- Job: keep the lower run of a plastic drag chain in line on a sheet-metal tray, and hold the tray down on the chassis.
- Datum: tray's top face z = 0, its front edge y = 0, machine's middle x = 0.
- The chain is 18 mm high; its front flank runs at y = 11.5, and its rear flank 3 mm from the tray's upturned rear edge, which stops it on that side. It lies flat from its fixed bracket, which begins at x = 138, to about x = -150 with the beam centred, and to about x = -300 with the beam at its left end.
- The tray is 1.5 mm thick. Under it two chassis plates, 10 mm thick, have their middles at x = ±123 and can be tapped at y = 6.
- Posts on the moving beam cross above at z = 7, at 200 mm/s. Keep at least 3 mm from them, fasteners included.
- Side force from the chain: a few newtons. Sand and damp.
- 150 a year.

The posts decide the height. A bar 3 mm thick leaves 4 mm under them, and that must hold over the screws too: a pan head would stand 3.1 mm higher and leave only 0.9. So the two M4 screws are countersunk. Their heads are 9 mm across, which fits a bar 10 mm wide.

The bar lies from y = 1 to 11, half a millimetre from the chain's flank. It runs from x = 136, 2 mm short of the bracket, to x = -200. With the beam at its left end the flat run reaches about 100 mm further; there the chain's own sideways stiffness must keep it in line.

The screws at x = ±123 pass through bar and tray into the chassis plates, so the same two screws hold both pieces. The bar also spreads their grip along the thin tray.

It is sawn from aluminium 6061 flat bar and drilled in a jig. Nothing else needs cutting.

The part in FreeCAD (millimetres):

```python
"""Chain guide. Here y = 0 is the bar's middle, 6 mm behind the tray's front edge."""

import FreeCAD as App
import Part
from FreeCAD import Vector

HANDS = (-1, 1)  # left, right
CLEAR = {3: 3.4, 4: 4.5, 5: 5.5, 6: 6.6, 8: 9}  # ISO 273 medium
SIDE_X, WALL_T = 118, 10
SIDE_MID = SIDE_X + WALL_T / 2
GUIDE_BAR_XS = (-200, 136)
GUIDE_BAR_W = 10
GUIDE_BAR_T = 3


def block(x0, x1, y0, y1, z0, z1):
    return Part.makeBox(x1 - x0, y1 - y0, z1 - z0, Vector(x0, y0, z0))


def countersinks(shape, points, m, depth):
    down = Vector(0, 0, -1)
    head_r = 1.12 * m  # ISO 10642
    for p in points:
        shape = shape.cut(Part.makeCylinder(CLEAR[m] / 2, depth, p, down))
        # 90 degrees: the cone is as deep as its radius
        shape = shape.cut(Part.makeCone(head_r, 0, head_r, p, down))
    return shape


guide = block(*GUIDE_BAR_XS, -GUIDE_BAR_W / 2, GUIDE_BAR_W / 2, 0, GUIDE_BAR_T)
guide = countersinks(guide, [Vector(h * SIDE_MID, 0, GUIDE_BAR_T) for h in HANDS], 4, GUIDE_BAR_T)

result = guide
Part.show(result)
```
